We need the hub on which a drilling rig's mast tilts. It joins two upright 25 mm steel plates whose outer faces are 380 mm apart, and it turns through 90° on a fixed 100 mm pin. The pin is held in two tower plates with 382 mm between their inner faces.

Two bought bushes of self-lubricating graphite bronze, 100 × 120 × 100 mm long, run on the pin, one at each end of the hub. The holes in the two plates will be cut to suit you, up to 190 mm.

If the mast is blocked, the raising cylinders can load the pin with 1,080 kN across its axis. The joint moves slowly, outdoors, in mud. We build 12 a year.

The hub has to hold two bushes in line and carry 1,080 kN into two plates. I turn it from S355, which welds straight into them. The heat shrinks the bores and pulls them out of line, so I first turn the seats to only 114 mm. Once the hub is welded in and the outer beads are ground flush, both seats are bored to 120 H7 in one setting. The model shows them finished.

It is 380 mm long, flush with the plates' outer faces, which leaves 1 mm to the tower on each side. The outside is 160 mm, so 20 mm of wall stands round each bush.

Each end has a 120 mm seat, 100 mm deep, and its shoulder stops the bush. With both bushes sharing, the pressure on the pin is 1,080,000 / (2 × 100 × 100) = 54 MPa.

Between the seats the bore is 106 mm. That clears the pin by 3 mm, so it touches only bronze. A 1 mm chamfer at each mouth leads the bushes in.

The model, in FreeCAD:

```python
"""Cradle boss."""

import FreeCAD as App
import Part
from FreeCAD import Vector

CRADLE_INNER = 165
CRADLE_T = 25
MAST_PIN_D = 100
MAST_BUSH_D = 120
MAST_BUSH_L = 100
CRADLE_BOSS_D = 160


def turn(corners):
    """Revolves corners (r, z) about z."""
    points = [Vector(x, 0, z) for x, z in corners]
    face = Part.Face(Part.makePolygon(points + points[:1]))
    return face.revolve(Vector(0, 0, 0), Vector(0, 0, 1), 360)


length, r, seat, bore = 2 * (CRADLE_INNER + CRADLE_T), CRADLE_BOSS_D / 2, MAST_BUSH_D / 2, MAST_PIN_D / 2 + 3
end = [(bore, MAST_BUSH_L), (seat, MAST_BUSH_L), (seat, 1), (seat + 1, 0), (r - 1, 0), (r, 1)]

result = turn(end + [(x, length - z) for x, z in reversed(end)])
Part.show(result)
```
